Needed: 50,000 a year of the motor-side bearing half of a robot reducer's output carrier. It preloads the output bearings. Distances run from its joint with the carrier posts, toward the motor.

- Posts: four M8 threads at (±29.7, ±12.0); two 6 mm dowels at (36, 0) and (-33, 0), standing out 12 mm.
- Main bearing inner ring: 90 mm bore, from -1 to 12; its outer face is 100.4 mm across, and a puller needs 1.5 mm of grip behind it. A preload spacer of 1.4 mm follows.
- Cranks at (0, ±27.5): 28 mm bearing cups with backs at 11.9, held without play, then a 1.4 mm spacer and a 28 × 1.2 bore circlip.
- An 18 mm pinion turns on the axis.
- The motor plate lies at 20.8.
- Loads: 6.5 kN of preload; 417 N m from the cranks and 15 kN sideways in an emergency stop.

Both crank bearings and a main bearing must line up with seats in another part. This half is therefore forged from toughened 42CrMo4, turned and drilled, then screwed to its carrier while the cup seats are line-bored and the bearing seats ground.

It is 16.8 mm thick, enough for cup, spacer and circlip one behind the other, and clears the motor plate by 4 mm. The cup seats are bored to 27.983 mm, so the cups press in.

The shoulder behind the main bearing is 97 mm across. That carries the preload and leaves a puller 1.7 mm of the inner ring.

The screw heads sink 8.5 mm into 14 mm counterbores, which leaves 8.3 mm of steel under them. The dowel holes go right through at 6.01 mm: a push fit for assembly, and open from below so that the dowels can be drawn. The 22 mm centre bore clears the pinion by 2 mm all round.

The model, in CadQuery:

```python
"""Hold flange. z = 0 is its motor-side face and z runs toward the posts, whose joint lies at z = 16.8; the brief's distances run the other way, from that joint."""

import math
import cadquery as cq

CRANK_R = 27.5  # from the main axis to each crank
LOBE_W, LOBE_EDGE = 8, 0.5  # the working flank, and a chamfer at each side that leads the pins in
DISC_W = LOBE_W + 2 * LOBE_EDGE  # the crank bores are wider than their rollers
DISC_GAP = 0.1
MAIN_BORE = 90
MAIN_W = 13
INNER_SEAT = MAIN_BORE + 0.01  # k5: the inner rings are pressed on
TAPER_OD = 28
TAPER_W = 12
CUP_SEAT = TAPER_OD - 0.017  # N6: the cups are pressed in, so that the cranks have no play in the carrier
BORE_CLIP_T, BORE_CLIP_GROOVE, BORE_CLIP_SLOT = 1.2, 29.4, 1.3  # DIN 472 28 x 1.2
DOWEL_D = 6
WASHER_T = 1
MAIN_SPACER_OD = 97
MAIN_SPACER_T = 1.4
CRANK_SPACER_T = 1.4
MIDDLE = 27  # where the two discs meet
LAND_W = 18.4  # of the pin land between the main bearings
LAND_BOTTOM = MIDDLE - LAND_W / 2
RECESS = 1  # the carrier halves stand back from the inner rings, which guide the discs
POST_END = LAND_BOTTOM - RECESS
HOLD_SHOULDER = LAND_BOTTOM - MAIN_W - MAIN_SPACER_T
EDGE = 0.4
LEAD_IN = 0.5
CORNER = 0.5  # at the foot of a turned shoulder
HOLD_D = MAIN_SPACER_OD  # leaves a puller a grip behind the lower inner ring
CENTRE_BORE = 22
SCREW_R = 32
SCREW_ANGLE = 22
SCREW_HOLE, SCREW_SINK_D, SCREW_SEAT = 9, 14, 8.5
DOWEL_PLACES = [(36, 0), (-33, 0)]  # unequal, so that the hold flange fits one way only
DOWEL_GUIDE = DOWEL_D + 0.01
ECCENTRIC_W = DISC_W + DISC_GAP  # centres each roller set on its disc
CONE_BACK = ECCENTRIC_W + WASHER_T
CUP_BACK = CONE_BACK + TAPER_W
HOLD_GROOVE = MIDDLE - CUP_BACK - CRANK_SPACER_T - BORE_CLIP_T


def polar(radius, degrees):
    return radius * math.cos(math.radians(degrees)), radius * math.sin(math.radians(degrees))


def four_ways(radius, degrees):
    """A place and its mirror images in both axes."""
    return [polar(radius, a) for a in (degrees, 180 - degrees, 180 + degrees, -degrees)]


CRANK_PLACES = [(0, -CRANK_R), (0, CRANK_R)]
SCREW_PLACES = four_ways(SCREW_R, SCREW_ANGLE)

post_side = cq.Workplane("XY", origin=(0, 0, POST_END))
motor_side = cq.Workplane(cq.Plane(origin=(0, 0, 0), xDir=(1, 0, 0), normal=(0, 0, -1)))

flange = (
    cq.Workplane("XZ")
    .moveTo(CENTRE_BORE / 2, 0)
    .lineTo(HOLD_D / 2, 0)
    .lineTo(HOLD_D / 2, HOLD_SHOULDER)
    .lineTo(INNER_SEAT / 2 + CORNER, HOLD_SHOULDER)
    .tangentArcPoint((-CORNER, CORNER))
    .lineTo(INNER_SEAT / 2, POST_END)
    .lineTo(CENTRE_BORE / 2, POST_END)
    .close()
    .revolve(360, (0, 0), (0, 1))
    .faces("<Z or >Z").edges().chamfer(LEAD_IN)
)

flange = (
    flange.copyWorkplane(post_side)
    .pushPoints(CRANK_PLACES)
    .cskHole(CUP_SEAT, TAPER_OD + 2 * LEAD_IN, 90)  # seats of the lower cups
    .pushPoints(DOWEL_PLACES)
    .cskHole(DOWEL_GUIDE, DOWEL_D + 2 * EDGE, 90)  # leads the flange onto the dowels
)

clip_grooves = (
    cq.Workplane("XY", origin=(0, 0, HOLD_GROOVE))
    .pushPoints(CRANK_PLACES)
    .circle(BORE_CLIP_GROOVE / 2)
    .extrude(BORE_CLIP_SLOT)
)
flange = flange.cut(clip_grooves)

flange = (
    flange.copyWorkplane(motor_side)
    .pushPoints(SCREW_PLACES)
    .hole(SCREW_HOLE)
    .pushPoints(SCREW_PLACES)
    .cskHole(SCREW_SINK_D, SCREW_SINK_D + 2 * EDGE, 90, SCREW_SEAT)
    .pushPoints(DOWEL_PLACES)
    .cskHole(DOWEL_GUIDE, DOWEL_D + 2 * EDGE, 90)
    .pushPoints(CRANK_PLACES)
    .cskHole(CUP_SEAT, TAPER_OD + 2 * LEAD_IN, 90)  # leads the circlips in
)

result = flange
```
